A 6 kg battery, 216 mm across the vehicle, 174 along it and 104 high, with edges rounded to 5 mm, has to hang low in the frame of a small hospital robot and lift straight out upward. The frame offers two cross tubes, 25.4 mm wide, with their middles 106 mm before and behind the battery's centre and M5 bolts through each at 45 mm either side of it; the battery's top must end 22 mm above the tubes' underside, where a padded bar presses on it. The floor is 120 mm below that underside and 30 mm must stay free, joints in the floor shake the load to about 3 g, and ten are built a year.

The battery's underside comes 82 mm below the tubes, so the part is a hanging tray. One blank of 3 mm 5052, laser cut and bent, does it without welding. 5052 takes the 3 mm inside radius, where hard 6061 tends to crack.

- **Section:** two walls rise from the floor to flanges that bolt under the cross tubes, through four 5.5 mm holes. The walls stand 175 mm apart, 0.5 mm clear of the battery on each side.
- **Strength:** the floor is 140 mm wide. At 3 g, 180 N over a span of about 180 mm gives 4 N m, and 4,000 / 210 mm³ = 19 MPa.
- **End stops:** tongues 100 mm wide run on from the floor and turn up to 28 mm. They stop the battery sliding sideways but leave the ends open.
- **Clearance:** the underside is 85 mm below the tubes, 35 mm above the ground.
- **Corners:** the bends' 3 mm radius stays inside the battery's 5 mm edges.

The model, in FreeCAD:

```python
"""Battery pan. z = 0 is the ground, 120 mm below the cross tubes' underside; x runs across the vehicle and y along it, from the battery's centre."""

import math

import FreeCAD as App
import Part
from FreeCAD import Vector

FRAME_LOW = 120
POST_Y = 106
SHEET, BEND_R = 3, 3  # the aluminium sheet's thickness, and the inside radius of its bends
PAN_BOLT_X = 45
BATTERY, PAN_LOW, PAN_W, PAN_STOP, PAN_FLANGE = (216, 174, 104), 35, 140, (100, 28), 120
CLEAR = {3: 3.4, 4: 4.5, 5: 5.5, 6: 6.6}
Z = Vector(0, 0, 1)
BOTH = (-1, 1)


def grid(pitch, middle=(0, 0)):
    """The four corners of a rectangle of holes."""
    return [(middle[0] + i * pitch[0] / 2, middle[1] + j * pitch[1] / 2) for i in BOTH for j in BOTH]


def bent(points, thickness, radius):
    """The section of a bent sheet that lies on the left of a line of points, with that inside radius at each bend."""
    line = [Vector(x, y, 0) for x, y in points]
    ways = [(b - a).normalize() for a, b in zip(line, line[1:])]
    lefts = [Z.cross(w) for w in ways]
    far = [p + (a + b) * (thickness / (1 + a.dot(b))) for p, a, b in zip(line, lefts[:1] + lefts, lefts + lefts[-1:])]

    line_radii, far_radii = [0] * len(line), [0] * len(line)
    for k in range(1, len(line) - 1):
        inside, outside = (far_radii, line_radii) if ways[k - 1].cross(ways[k]).z > 0 else (line_radii, far_radii)
        inside[k] = radius
        outside[k] = radius + thickness

    corners = line + far[::-1]
    radii = line_radii + far_radii[::-1]
    bends = []  # start, middle and end of the arc at each corner
    for i, (p, r) in enumerate(zip(corners, radii)):
        a = (p - corners[i - 1]).normalize()
        b = (corners[(i + 1) % len(corners)] - p).normalize()
        half = a.getAngle(b) / 2
        setback = r * math.tan(half)
        middle = p + (b - a).normalize() * (r / math.cos(half) - r) if r else p
        bends.append((p - a * setback, middle, p + b * setback))

    edges = []
    for i, (start, middle, end) in enumerate(bends):
        edges.append(Part.LineSegment(bends[i - 1][2], start).toShape())
        if radii[i]:
            edges.append(Part.Arc(start, middle, end).toShape())
    return Part.Face(Part.Wire(edges))


PAN_BOLTS = grid((2 * PAN_BOLT_X, 2 * POST_Y))

wall, stop, flange = BATTERY[1] / 2 + 0.5 + SHEET, BATTERY[0] / 2 + 0.5 + SHEET, FRAME_LOW - SHEET

section = bent([(-PAN_FLANGE, flange), (-wall, flange), (-wall, PAN_LOW), (wall, PAN_LOW), (wall, flange), (PAN_FLANGE, flange)], SHEET, BEND_R)
section.Placement = App.Placement(Vector(-PAN_W / 2, 0, 0), App.Rotation(Vector(1, 1, 1), 120))
pan = section.extrude(Vector(PAN_W, 0, 0))

# the end stops
section = bent([(-stop, PAN_LOW + PAN_STOP[1]), (-stop, PAN_LOW), (stop, PAN_LOW), (stop, PAN_LOW + PAN_STOP[1])], SHEET, BEND_R)
section.Placement = App.Placement(Vector(0, -PAN_STOP[0] / 2, 0), App.Rotation(Vector(1, 0, 0), 90))
pan = pan.fuse(section.extrude(Vector(0, PAN_STOP[0], 0))).removeSplitter()

holes = [Part.makeCylinder(CLEAR[5] / 2, SHEET, Vector(x, y, flange)) for x, y in PAN_BOLTS]
pan = pan.cut(holes)

result = pan
Part.show(result)
```
